Design the rim of a drive wheel for a cheap classroom robot car; 20,000 a year. Distances run outward along the axle from the gearbox's output face.

- Shaft: 9 mm long, 5.4 mm across, with two flats 3.7 mm apart on its outer 8.5 mm. Its end takes a 2 mm tapping screw, 8 mm long, with a 3.8 mm head.
- A ring round the shaft stands 0.4 mm out of the face. A bracket and two screw heads stand out 3.6 mm.
- These heads are 5.6 mm across and 22.3 mm from the axle. A screwdriver should reach them with the wheel on.
- A stretched tyre, 19.6 mm wide, sits on a 65 mm seat with its middle at 14.5 mm. A groove in its bore, 3 mm wide and 0.6 mm deep, can locate it.
- Torque: 0.08 N m at stall, in both directions. The wheel carries up to 1.7 N.
- Pupils push it on and pull it off.

The motor reverses, so any play on the shaft would turn into rocking. The bore is 3.6 mm across its flats, 0.1 mm tight, and these faces have no draft. It takes in 8 mm of the shaft and grips 7.4 mm of it, as bore and shaft each have a 0.3 mm lead-in. The hub stops 1 mm from the gearbox's face and 0.6 mm from the ring. The screw bears on a 2 mm floor at the shaft's end, with its head down a well.

I injection mould the rim in ABS, which gives the flats, the bead and the openings in one shot. It is 20 mm wide, so its inner edge passes the bracket's screw heads by 0.9 mm. A 2 mm web stands in the middle, under the tyre's load, and the outer wall is 1.8 mm.

A bead 0.6 mm high fills the tyre's groove and keeps the tyre from walking off. The mould parts along this bead, where the tyre hides the line. Six windows reach from 6 to 28 mm radius. At the screw heads they are about 10 mm wide, enough for a screwdriver.

The model, in CadQuery:

```python
"""Wheel rim. Its origin is the middle of the web, 14.5 mm out from the gearbox's output face; +z points back to the gearbox."""

import math
import cadquery as cq

INSIDE_R = 0.5
SHAFT_D, SHAFT_FLATS, SHAFT_L = 5.4, 3.7, 9  # the standard BO shaft
DRAFT = 1
BORE_DRAFT = 0.6
LEAD_IN = 0.3
HUB_GRIP = 0.1  # the hubs are pushed on the standard BO shaft, this much tight across its flats
HUB_D, HUB_GAP, HUB_FLOOR, HUB_WELL = 9, 1, 2, 4.4
HUB_CLEAR = 2.3
RIM_D, RIM_W, RIM_WALL, WEB_T = 65, 20, 1.8, 2
RIM_OUT = 14.5  # the web's middle, from the gearbox
BEAD_W, BEAD_H = 3, 0.6  # keeps the tyre on
WINDOWS, WINDOW_ANGLE, WINDOW_FROM, WINDOW_TO, WINDOW_TIP = 6, 27, 6, 28, 1.8


def lean(height, angle=DRAFT):
    """What a drafted wall gives up over a height."""
    return height * math.tan(math.radians(angle))


def polar(radius, angle):
    return radius * math.cos(math.radians(angle)), radius * math.sin(math.radians(angle))


def round_edges(part, diameter, *heights):
    """The circular edges of that diameter at those heights."""
    return part.edges("%CIRCLE").filter(
        lambda e: abs(2 * e.radius() - diameter) < 0.001 and any(abs(e.Center().z - z) < 0.001 for z in heights))


def flatted(diameter, flats):
    """A circle with two flats, which face +y and -y."""
    r, y = diameter / 2, flats / 2
    x = math.sqrt(r**2 - y**2)
    return (
        cq.Sketch()
        .segment((-x, -y), (x, -y))
        .arc((x, -y), (r, 0), (x, y))
        .segment((x, y), (-x, y))
        .arc((-x, y), (-r, 0), (-x, -y))
        .assemble()
    )


def hub_bore(floor, top):
    """The seat for the standard BO shaft, with its lead-in. The flats, which grip, have no draft."""
    flats, depth = SHAFT_FLATS - HUB_GRIP, top - floor
    radii = [SHAFT_D / 2 + end * lean(depth / 2, BORE_DRAFT) for end in (-1, 1)]
    seat = cq.Workplane(obj=cq.Solid.makeCone(*radii, depth, cq.Vector(0, 0, floor))).intersect(
        cq.Workplane("XY", origin=(0, 0, floor)).box(2 * SHAFT_D, flats, depth, centered=(True, True, False)))
    lead_in = (
        cq.Workplane("XY")
        .placeSketch(
            flatted(SHAFT_D - 2 * LEAD_IN, flats - 2 * LEAD_IN).moved(cq.Location(cq.Vector(0, 0, top - 2 * LEAD_IN))),
            flatted(SHAFT_D + 2 * LEAD_IN, flats + 2 * LEAD_IN).moved(cq.Location(cq.Vector(0, 0, top))),
        )
        .loft(ruled=True)
    )
    return seat.union(lead_in)


def bead(radius):
    """The corners of the bead round a wheel's rim, from below to above."""
    return [(radius, -BEAD_W / 2), (radius + BEAD_H, BEAD_H - BEAD_W / 2), (radius + BEAD_H, BEAD_W / 2 - BEAD_H), (radius, BEAD_W / 2)]


outer, inner, edge, web = RIM_D / 2, RIM_D / 2 - RIM_WALL, RIM_W / 2, WEB_T / 2
top, floor = RIM_OUT - HUB_GAP, RIM_OUT - SHAFT_L
lips = [(r, side * edge) for side in (-1, 1) for r in (outer - lean(edge, BORE_DRAFT), inner + lean(edge))]

section = (
    cq.Sketch()
    .polygon([(0, -web), (inner, -web), lips[1], lips[0], *bead(outer), lips[2], lips[3], (inner, web),
              (HUB_D / 2, web), (HUB_D / 2 - lean(top), top), (0, top), (0, -web)])
    .vertices()
    .filter(lambda v: v.Center().x > 0.01 and abs(abs(v.Center().y) - web) < 0.01)
    .fillet(web)
    .reset()
    .vertices()
    .filter(lambda v: abs(abs(v.Center().y) - edge) < 0.01)
    .fillet(INSIDE_R)
    .reset()
)
rim = cq.Workplane("XZ").placeSketch(section).revolve(360, (0, 0, 0), (0, 1, 0))

left, right = polar(WINDOW_TO, WINDOW_ANGLE / 2), polar(WINDOW_TO, -WINDOW_ANGLE / 2)
window = (
    cq.Sketch()
    .segment(left, (WINDOW_FROM, WINDOW_TIP / 2))
    .segment((WINDOW_FROM, WINDOW_TIP / 2), (WINDOW_FROM, -WINDOW_TIP / 2))
    .segment((WINDOW_FROM, -WINDOW_TIP / 2), right)
    .arc(right, (WINDOW_TO, 0), left)
    .assemble()
    .vertices()
    .fillet(INSIDE_R)
    .reset()
)
opening = cq.Workplane("XY").placeSketch(window).extrude(WEB_T, both=True)
for i in range(WINDOWS):
    rim = rim.cut(opening.rotate((0, 0, 0), (0, 0, 1), i * 360 / WINDOWS))

rim = rim.cut(hub_bore(floor, top))
rim = rim.cut(cq.Workplane("XY", origin=(0, 0, -edge)).circle(HUB_CLEAR / 2).extrude(edge + top))

# well for the screw's head
well = floor - HUB_FLOOR + web
rim = rim.cut(cq.Workplane(obj=cq.Solid.makeCone(HUB_WELL / 2 + lean(well), HUB_WELL / 2, well, cq.Vector(0, 0, -web))))
rim = round_edges(rim, HUB_WELL, floor - HUB_FLOOR).fillet(LEAD_IN)

result = rim
```
